This part leads air into the wheel of a fan that moves 380 m³/h in an air shower. Depths are from the front face of the fan's housing, inward.

- Housing: 286 mm opening, with four M6 threads on a 312 mm circle.
- Wheel: its eye is 186 mm across, in a sheet that lies 31.5 to 33 mm deep and turns at 2,750 rpm. Behind this sheet the inner ends of its blades run on a 189 mm circle. Little air may leak back round the eye, and nothing may rub.
- Motor: up to 102 mm in diameter, on the axis, inside the air's path.
- Finger guard: a flat disc 236 mm across, with slots out to 218 mm and four arms that reach out to the screws. Its rim must lie on the front of this part all round.
- The arms that carry the motor are clamped over guard and part by the same four screws.
- Air is that of a room at 10 to 35 C.
- Make 800 a year.

Air has to turn from the passage into the wheel's eye without meeting a sharp edge, so the ring is a bell mouth: a flat flange, a round bend and a short throat.

The throat is 180 mm outside, which leaves 3 mm to the eye all round. It ends 37.7 mm deep, 4.7 mm past the wheel's front sheet, so that air can leak back only through that gap. The blades behind the sheet pass the throat at 4.6 mm. Inside, between 178 mm and the 102 mm motor, the air passes at 0.106 m³/s / 0.0167 m² = 6.3 m/s.

On the air side the bend has a radius of 21 mm. The flange is then flat from 220 mm outward, and the guard's 236 mm rim gets a seat 8 mm wide. At 332 mm the flange covers the housing's opening by 23 mm and has room for four 6.6 mm screw holes.

The shape is round and the number is 800 a year, so it is spun from 1 mm DC01 over a mandrel, which costs far less than drawing tools. The cup's floor is cut out and the ring zinc plated. The cut alone would leave a sharp edge of 44° at the throat's end, which can cut a fitter's hand, so this edge is broken by 0.3 mm before plating.

The part in CadQuery (millimetres):

```python
"""Inlet ring. A bell mouth that reaches into the wheel's eye: a spun cup whose floor is cut out."""

import math

import cadquery as cq

CLEAR = {3: 3.4, 4: 4.5, 5: 5.5, 6: 6.6, 8: 9, 10: 11, 16: 17.5}  # ISO 273 medium
INLET_D, INLET_THROAT, INLET_L, INLET_RADIUS, INLET_NOSE, INLET_T = 332, 180, 39, 20, 2.5, 1
INLET_CIRCLE = 312
LIP_BREAK = 0.3  # along both faces of the sharp edge that the floor's cut leaves

throat = INLET_THROAT / 2
bore = throat - INLET_T
nose = INLET_NOSE + INLET_T  # outside radius of the nose
nose_start = INLET_L - nose
lip = nose_start + math.sqrt(nose**2 - INLET_NOSE**2)  # where the bore cuts the nose off
turn = math.acos(INLET_NOSE / nose) - LIP_BREAK / nose  # of the nose, as far as the broken edge

ring = (
    cq.Workplane("XZ")
    .moveTo(INLET_D / 2, 0)
    .lineTo(throat + INLET_RADIUS, 0)
    .tangentArcPoint((throat, INLET_RADIUS), relative=False)
    .lineTo(throat, nose_start)
    .tangentArcPoint((throat - nose + nose * math.cos(turn), nose_start + nose * math.sin(turn)), relative=False)
    .lineTo(bore, lip - LIP_BREAK)
    .lineTo(bore, INLET_RADIUS)
    .tangentArcPoint((throat + INLET_RADIUS, -INLET_T), relative=False)
    .lineTo(INLET_D / 2, -INLET_T)
    .close()
    .revolve(360, (0, 0, 0), (0, 1, 0))
)

screws = (
    cq.Workplane("XY")
    .polarArray(INLET_CIRCLE / 2, 45, 360, 4)
    .circle(CLEAR[6] / 2)
    .extrude(5, both=True)
)

result = ring.cut(screws)
```
